Design the cover over the mains compartment of a laboratory cabinet. It keeps hands and splashes away from a plugged-in mains cord, and a fitter takes it off with a screwdriver.

All sizes are from the centre of the opening, on the flat outer face of the white side panel. The opening is 350 long and 52 high. The panel ends 40 below the centre. Two M4 threads wait behind the panel, 210 to either side and 5 below the centre. Towards the front, a round plug in the panel begins 250 away. The cord and hoses leave through the floor inside, so nothing passes through the cover. It carries no load beyond a knock or a wipe with a cloth. Its edges are within reach of hands. Quantity: 2,000 a year.

With a flat panel to lie on and nothing passing through, a flat plate is enough. I use 1 mm DC01, laser cut, with no bends. The panel backs it all round the opening, and two M4 screws hold it through 4.5 mm holes.

The plate is 456 × 79. It laps the opening by 53 mm at each end, which takes in the screws and leaves 18 mm beyond them, and it stays 22 mm clear of the round plug. Above and below it laps by 13 to 14 mm, and its lower edge lines up with the panel's.

The corners have a 2 mm radius. The cut edges are brushed, since hands touch them, and the plate is powder coated white to match the panel.

The part in CadQuery (millimetres):

```python
"""Switch cover.

The origin is the middle of the plate's back, 0.5 mm below the centre of the opening.
X runs to the cabinet's rear, Y up and Z outward.
COVER_Y, COVER_SCREWS and UNDERSIDE count from the cabinet's front and the floor.
"""

import cadquery as cq

UNDERSIDE = 25
SHEET = 1
COVER_Y, COVER_L, COVER_H = 320, 456, 79
COVER_SCREWS = [(COVER_Y + s * 210, 60) for s in (-1, 1)]

w = COVER_L
h = COVER_H
t = SHEET
r = 2
places = [(y - COVER_Y, z - UNDERSIDE - COVER_H / 2) for y, z in COVER_SCREWS]
d = 4.5

result = (
    cq.Workplane("XY")
    .box(w, h, t, centered=(True, True, False))
    .edges("|Z")
    .fillet(r)
    .faces(">Z")
    .workplane(origin=(0, 0, t))
    .pushPoints(places)
    .hole(d)
)
```
